The power electronics of a 24 V truck are wired on the bench and then go in as one unit, against a 20 mm steel wall.

Positions are from the unit's middle, right and up as seen from the front, with each device's width x height:

- Traction controller (95, 90), 160 x 130; pump controller (-95, 90), 140 x 120; steering controller (115, -100), 120 x 90.
- Three contactors at (-15, -70), (-95, -70) and (-175, -70), each 50 x 70; fuse holder (-65, -150), 110 x 36.
- Each device has feet 14 mm wide on both sides, with M5 fixings at upper right and lower left. The feet are 4 mm thick.
- The wall has four M8 threads, 400 x 330 mm apart.
- The controllers give off about 150 W while driving, in bursts.

120 a year.

The devices need a common base that also takes up their heat. I use a flat plate of 6061 aluminium, 430 x 360 x 8 mm, laser-cut and then drilled and tapped in a jig. It is left bare, since paint would hinder the heat on its way to the wall.

The outline reaches 15 mm past the wall's threads and holds all the feet; the outermost contactor's foot ends 1 mm inside the edge. Four 9 mm holes take the M8 screws.

The plate weighs 3.3 kg and stores about 3 kJ for each degree. A burst of 150 W warms it by 1 degree in 20 seconds, while the steel wall behind draws heat off over the whole face.

Fourteen M5 threads go right through. With 8 mm of plate they have 1.6 diameters, so devices can be changed from the front without nuts.

The part in CadQuery (millimetres):

```python
"""Controller plate, drawn in the truck's coordinates: z is up, the front looks toward -x, and right as seen from the front is -y.
The unit's middle lies at y = -125, z = 590; the plate's front is at x = -470 and the wall at x = -462."""

import cadquery as cq

SIDES = (-1, 1)
CLEAR = {3: 3.4, 4: 4.5, 5: 5.5, 6: 6.6, 8: 9, 10: 11, 12: 13.5, 16: 17.5}

BULKHEAD_X = -462
PANEL_T = 8
PANEL_X = BULKHEAD_X - PANEL_T
UNITS = {  # seat (y, z), width, height
    "Traction controller": ((-220, 680), 160, 130),
    "Pump controller": ((-30, 680), 140, 120),
    "Steering controller": ((-240, 490), 120, 90),
    "Main contactor": ((-110, 520), 50, 70),
    "Line contactor": ((-30, 520), 50, 70),
    "Charge contactor": ((50, 520), 50, 70),
    "Fuse holder": ((-60, 440), 110, 36),
}
BAY_SCREWS = [
    (y - k * (wide / 2 + 7), z + k * (high / 2 - 9))
    for (y, z), wide, high in UNITS.values()
    for k in SIDES
]

on_panel = cq.Workplane("YZ", origin=(PANEL_X, 0, 0))
middle = cq.Workplane("YZ", origin=(PANEL_X, -125, 590))

panel = middle.rect(430, 360).extrude(PANEL_T).edges("|X").fillet(10)
panel = panel.cut(middle.rarray(400, 330, 2, 2).circle(CLEAR[8] / 2).extrude(PANEL_T))
panel = panel.cut(on_panel.pushPoints(BAY_SCREWS).circle(5 / 2).extrude(PANEL_T))

result = panel
```
